A robot cell keeps its blanks on a folded sheet-metal table that stands in a notch in the cabinet's front. This part closes the table's front end and is what the operator sees. Datum: the notch's left edge and bottom edge.

- The notch is 772 mm wide. The part stands on its bottom edge, flush with the 3 mm cabinet front.
- The table's folded hood ends 2 mm behind the cabinet's front face. Its outer sides are at 1 and 771 mm, its top is at 283 mm, and its top corners are bent to 7 mm outside radius. It is of 3 mm stainless steel 304, and the part is welded to its front end.
- A drip tray hangs behind, with its underside at 181 mm; it should not show.
- Below the tray the space stays open for reaching in: at least 580 mm wide and 140 mm high.
- Up to 500 N of blanks may bear on the front edge.
- Wet with coolant; hands touch it daily.
- 150 a year.

The job is a visible frame that resists coolant, so I cut it flat from brushed 304. Laser cutting gives the whole outline with no tool. After welding, pickling takes off the heat tint and passivating restores the surface.

At 2 mm thick it fills the space in front of the hood and lies flush with the cabinet. It is 770 mm wide, which leaves 1 mm each side in the notch, and 283 mm high like the hood.

The opening is 644 x 164 mm, between legs of 64 and 62 mm. Its upper edge is 17 mm below the tray's underside, so the tray is hidden. That leaves a beam 119 mm high. With all 500 N at mid-span, the stress is 500 x 644 / 4 ÷ (2 x 119² / 6) = 17 MPa, so 2 mm is ample.

The two upper corners of the opening are rounded to 6 mm, for hands. The outer top corners have the same radius and follow the hood's bend to within half a millimetre.

The laser leaves the edges of the sheet square, and they could cut a hand that reaches in. So they are deburred and rounded to 0.5 mm all round both faces, before the part is welded to the hood.

The part in FreeCAD (millimetres):

```python
"""Table front.

x runs right from the cabinet's middle, y back from its front face and z up from the floor:
the notch's left edge is at x = -404 and its bottom edge at z = 669.
"""

import FreeCAD as App
import Part
from FreeCAD import Vector

Y = Vector(0, 1, 0)
DECK = 669
TABLE_LEFT, TABLE_RIGHT, TABLE_TOP, GRID_THICK, TABLE_MOUTH = -404, 368, 960, 8, (-339, 305, 833)
DOOR_SHEET = 2


def upright_plate(points, y0, thick):
    corners = [Vector(x, y0, z) for x, z in points]
    return Part.Face(Part.makePolygon(corners + corners[:1])).extrude(Y * thick)


HOOD_TOP = TABLE_TOP - GRID_THICK

left, right, top = TABLE_MOUTH
front = upright_plate([(TABLE_LEFT + 1, DECK), (left, DECK), (left, top), (right, top), (right, DECK), (TABLE_RIGHT - 1, DECK), (TABLE_RIGHT - 1, HOOD_TOP),
                       (TABLE_LEFT + 1, HOOD_TOP)], 0, DOOR_SHEET)
front = front.makeFillet(6, [e for e in front.Edges
                             if abs(e.CenterOfMass.y - DOOR_SHEET / 2) < 0.01 and e.CenterOfMass.z > top - 1])
front = front.makeFillet(0.5, [e for e in front.Edges
                               if abs(e.CenterOfMass.y - DOOR_SHEET / 2) > 0.01])  # no sharp edge for hands, all round both faces

result = front
Part.show(result)
```
